Yearly need: 5,000. This part carries a robot's wrist from its elbow, with wires and a plug inside (40 mm free). Datum: the elbow's parting plane, z toward the wrist, angles right-handed about z.

At z = 0 the elbow has sixteen radial V hollows, 2.2 mm deep, flanks 30° to the plane, outward from radius 32.5 mm; the one at 0° is 2 mm wider. It has a 2.3 mm hole, 3.5 mm deep, at radius 34.5 mm and 168.75° for an index pin. A clamp with 30° flanks grips a 3 mm rim of 77 mm diameter over a 70.4 mm neck. A 98 mm cover ring needs a shoulder at z = 6.6.

The wrist's 67 mm socket runs from z = 273.3 to 281.5. Ten M3 screws enter radially at z = 276.9: at 168° and 192°, then every 36° from 234° to 126°. A sliding strip needs a 73 mm land from z = 272.

Peak bending: 150 N m at the elbow, 28 at the wrist.

Extruded 6061 tube with a thick wall gives both ends and the shaft from one piece, without welds or glue. It is turned, the teeth are milled, and it is anodised.

The shaft is 75 mm outside and 65 inside. At 150 N m it sees 150,000 / 18,050 = 8 MPa, so strength doesn't drive it. The thinnest section is the clamp's neck, 2.7 mm thick, with about 16 MPa from the same bending.

At the elbow the tube flares to 98 mm to back the cover ring, then falls in a 13 mm cone. Its teeth are 1.7 mm high and stay clear of the hollows' floors. The index tooth is only 1 mm wider than the rest, so it doesn't bear. A 2 mm hole takes the pressed pin.

At the wrist the bore narrows to 55 mm. That leaves 6 mm of wall in the 66.96 mm spigot for the M3 threads. The spigot ends 0.2 mm short of the socket's floor, so the shoulder seats first.

CAD program (CadQuery, mm):

```python
"""Forearm tube."""

import math
import cadquery as cq

FOREARM = 392.2
WRIST_LENGTH = 99.7
LEAD = -0.4  # lead-in chamfer, as a corner of a profile
FIT = 0.02  # off the radius of a spigot


class Small:
    """Sizes of a wrist joint, of which this tube uses only port and ring_w. The origin is where the joint's barrel and port cross; x points out of the port."""

    port, ring_w = WRIST_LENGTH - 50, 8.5


ELBOW_R = 49  # outer radius of the coupling between elbow and forearm
RIDGE_IN = 10.5
WAIST_IN = 12.1
NECK_IN = 13.8
BORE_IN = 16.5
LAND, RIDGE_L, COUPLING_L, FLANK = 0.1, 3, 6.6, 30
NECK_ROOT = 1
TEETH, TOOTH_H, HOLLOW_H = 16, 1.7, 2.2
INDEX_TOOTH = 1  # so much wider than the others: this tooth stands 0.25 clear on each flank, and the fifteen like ones bear
INDEX_IN = 14.5
INDEX_D = 2
INDEX_L = 6
INDEX_PROUD = 3.2
SPIGOT_R = 33.5
RIM_R = 36.5
SPIGOT_BORE = 27.5
SPIGOT_L = 5
RIM_END = 3.2
SLIDE_W = 8.8
WRIST_SCREWS = 10
WRIST_SCREW_Z = 0.4
WRIST_SINK = 0.1
WRIST_PAIR = 24  # degrees between the two closer screws, which clock the coupling
FOREARM_R = 37.5
FLARE_RIM = 4
FLARE_L = 13
ELBOW_REACH = 66
FOREARM_L = FOREARM - ELBOW_REACH - Small.port


def tan(angle):
    return math.tan(math.radians(angle))


def polar(r, angle, z=0):
    return r * math.cos(math.radians(angle)), r * math.sin(math.radians(angle)), z


def spaced(count, start=0):
    return [start + 360 * k / count for k in range(count)]


def section(points):
    """Half section through (r, z) points. A third number rounds that corner, or chamfers it if it is negative."""
    corners = [p[:2] for p in points]
    half = cq.Sketch().polygon([*corners, corners[0]])
    for r, z, size in (p for p in points if len(p) == 3):
        half.reset().vertices(cq.selectors.NearestToPointSelector((r, z, 0)))
        half = half.fillet(size) if size > 0 else half.chamfer(-size)
    return half.reset()


def ridge(r):
    """Outside of a clamped, toothed flange, from its end to its shoulder. Its parting plane is at z = 0."""
    foot = RIDGE_L + (NECK_IN - RIDGE_IN) * tan(FLANK)
    rows = [
        (WAIST_IN, -TOOTH_H),
        (WAIST_IN, LAND),
        (RIDGE_IN, RIDGE_L - 0.5),
        (RIDGE_IN, RIDGE_L),
        (NECK_IN, foot, NECK_ROOT),
        (NECK_IN, COUPLING_L, NECK_ROOT),
    ]
    return [(r - inward, *rest) for inward, *rest in rows]


def tooth_gaps(r):
    """What is milled from between the face teeth; their tips stand clear of the hollows, so that only the flanks bear."""
    gaps = (
        cq.Workplane("XY", origin=(0, 0, -LAND))
        .circle(r - WAIST_IN + 1)
        .circle(r - BORE_IN - 1)
        .extrude(LAND + TOOTH_H + 0.2)
    )
    # Sixteen radial vees that point up from the parting plane; the first is wider
    half = (HOLLOW_H + LAND) / tan(FLANK)
    for angle in spaced(TEETH):
        flat = 0 if angle else INDEX_TOOTH / 2
        top = [(flat, HOLLOW_H), (-flat, HOLLOW_H)] if flat else [(0, HOLLOW_H)]
        vee = (
            cq.Workplane("YZ")
            .workplane(offset=r - BORE_IN - 2)
            .polyline([(-half - flat, -LAND), (half + flat, -LAND), *top])
            .close()
            .extrude(BORE_IN - RIDGE_IN + 3)
            .rotate((0, 0, 0), (0, 0, 1), angle)
        )
        gaps = gaps.cut(vee)
    return gaps


def flare(r, tube_r):
    """A tube's toothed end: flange, rim, and the cone down to the tube."""
    rim = COUPLING_L + FLARE_RIM
    return [*ridge(r), (r, COUPLING_L, LEAD), (r, rim, 3), (tube_r, rim + FLARE_L, 8)]


def forearm_tube_profile():
    shoulder, end, bore = FOREARM_L + Small.ring_w / 2 - SLIDE_W, FOREARM_L + SPIGOT_L - 0.2, ELBOW_R - BORE_IN
    spigot = [(RIM_R, shoulder), (RIM_R, FOREARM_L - RIM_END), (SPIGOT_R - FIT, FOREARM_L - RIM_END), (SPIGOT_R - FIT, end, LEAD)]
    outside = flare(ELBOW_R, FOREARM_R) + [(FOREARM_R, shoulder, LEAD)] + spigot
    return outside, [(bore, -TOOTH_H), (bore, shoulder - 8), (SPIGOT_BORE, shoulder - 3), (SPIGOT_BORE, end, LEAD)]


outside, inside = forearm_tube_profile()
tube = (
    cq.Workplane("XZ")
    .placeSketch(section(outside + inside[::-1]))
    .revolve(360, (0, 0, 0), (0, 1, 0))
)
tube = tube.cut(tooth_gaps(ELBOW_R).rotate((0, 0, 0), (1, 0, 0), 180))

# The index pin lies between two teeth, across from the wide one.
index_seat = (
    cq.Workplane("XY", origin=polar(ELBOW_R - INDEX_IN, 180 - 180 / TEETH, -INDEX_PROUD))
    .circle(INDEX_D / 2)
    .extrude(INDEX_L)
)
tube = tube.cut(index_seat)

# Radial screws of the wrist coupling
spigot_hole = (
    cq.Workplane("YZ", origin=(RIM_R - WRIST_SINK, 0, FOREARM_L + WRIST_SCREW_Z))
    .circle(1.5)
    .extrude(-(RIM_R - SPIGOT_BORE + 0.5))
)
for angle in [WRIST_PAIR / 2, *spaced(WRIST_SCREWS, 180 / WRIST_SCREWS)[1:-1], -WRIST_PAIR / 2]:
    tube = tube.cut(spigot_hole.rotate((0, 0, 0), (0, 0, 1), 180 + angle))

result = tube
```
